Four hundred times a year we need the upper clamp plate of a quadcopter's hub, which holds four arms down and carries the flight electronics. Taking the craft's centre as datum, the arms lie on the 45° diagonals, with roots 12 mm wide, and M3 screws come up through each at 21.57 and 36.57 mm. Boards cover the top side, so nobody can hold a nut there while the screws are turned. The inner four screws also carry the larger boards on a 30.5 mm square; smaller boards use M2 screws on a 20 mm square. A hard landing puts 120 N upward on one arm, 107.5 mm out, and the arm pries at the plate. Mass matters, and the craft lands in mud and wet grass.

The screws need threads that stay put, so I give the plate eight 4.2 mm seats for knurled M3 press nuts. They go in from above, and the screws from below pull their heads onto the plate, so a hard landing can't draw them through.

The plate is 2 mm 7075-T6, milled and anodised. It is an X with lobes 12 mm wide, matching the roots. They end at 42.5 mm, which leaves 3.8 mm beyond the outer seat and 3.9 mm beside it. The bays between the lobes have an 18 mm radius, which keeps a broad hub where the arms' bending crosses. How the prying force spreads under the lobes is a matter for a drop test.

Four 2.2 mm holes take the small boards. Under the hub a pocket 23 mm across and 1 mm deep saves about 1.2 g. It stays inside the M2 holes, so their screws bear on full thickness.

The part in CadQuery (millimetres):

```python
"""Main plate."""

from math import sqrt
import cadquery as cq

ARM_ANGLE = 45
PLATE_T = 2
M2_CLEAR = 2.2
STACK = 30.5  # large board pattern, M3
SMALL_STACK = 20  # small board pattern, M2
NUT_SEAT_D = 4.2
INNER_R = STACK / sqrt(2)
ROOT_PITCH = 15  # between an arm's two screws
LOBE_HALF, LOBE_END, LOBE_R, BAY_R = 6, 42.5, 3, 18
HUB_POCKET_D, HUB_POCKET_DEPTH = 23, 1  # under the main plate


def cross():
    """The X of the clamp plates."""
    bar = (
        cq.Workplane("XY")
        .rect(2 * LOBE_END, 2 * LOBE_HALF)
        .extrude(PLATE_T)
        .edges("|Z")
        .fillet(LOBE_R)
        .rotate((0, 0, 0), (0, 0, 1), ARM_ANGLE)
    )
    reach = 2 * LOBE_HALF
    bays = cq.selectors.BoxSelector((-reach, -reach, 0), (reach, reach, PLATE_T))
    return (
        bar.union(bar.rotate((0, 0, 0), (0, 0, 1), 90))
        .edges("|Z")
        .edges(bays)
        .fillet(BAY_R)
    )


hub_pocket = cq.Workplane("XY").circle(HUB_POCKET_D / 2).extrude(HUB_POCKET_DEPTH)

plate = (
    cross()
    .cut(hub_pocket)
    .faces(">Z")
    .workplane(origin=(0, 0, PLATE_T))
    .polarArray(INNER_R, ARM_ANGLE, 360, 4)
    .hole(NUT_SEAT_D)
    .faces(">Z")
    .workplane(origin=(0, 0, PLATE_T))
    .polarArray(INNER_R + ROOT_PITCH, ARM_ANGLE, 360, 4)
    .hole(NUT_SEAT_D)
    .faces(">Z")
    .workplane(origin=(0, 0, PLATE_T))
    .rarray(SMALL_STACK, SMALL_STACK, 2, 2)
    .hole(M2_CLEAR)
)

result = plate
```
